- Holds a reducer's wave generator at its right place on a servo motor's shaft.
- Datum: the shaft's shoulder, Ø18; +z toward the shaft's end.
- Shaft: Ø14, up to 3,000 rpm.
- Wave generator: its hub, Ø25, starts at z = 12.
- Key: 5 wide, its top 9 from the axis, lying from z = 5 to 25.
- An end screw M5 draws hub and spacer against the shoulder with about 5 kN.
- Room: a bore of Ø50 round it.
- Runs in grease; two in each robot, so 40 a year.

The screw's 5 kN passes through this ring, and its length sets the gears' mesh along the axis. Both call for a stiff metal sleeve with square ends. I turn it from 303 bar, which cuts cleanly.

It is 12 mm long, the distance from shoulder to hub. The outside is Ø25, like the hub, which it supports over nearly its whole face. The narrow end is at the shoulder: between the bore's broken edge and Ø18 about 77 mm² bear, so the pressure is 5,000 / 77 = 65 MPa.

The bore is 14.1 mm and slides on by hand. The key reaches 7 mm into the spacer. A broach has to pass right through, so the keyway runs the full length. Its top lies 9.3 mm from the axis, 0.3 above the key.

The model, in CadQuery:

```python
"""Shaft spacer."""

import cadquery as cq

WAVE_HUB_D = 25
SPACER_L = 12
MOTOR_200_SHAFT = 14
KEY = 5
KEYWAY_TOP = 9.3

# A plain ring, with its edges broken.
spacer = (
    cq.Workplane("XY")
    .circle(WAVE_HUB_D / 2)
    .circle((MOTOR_200_SHAFT + 0.1) / 2)
    .extrude(SPACER_L)
    .faces("|Z")
    .edges()
    .chamfer(0.3)
)

keyway = cq.Workplane("XY").box(KEYWAY_TOP, KEY, 200, centered=(False, True, True))

result = spacer.cut(keyway)
```
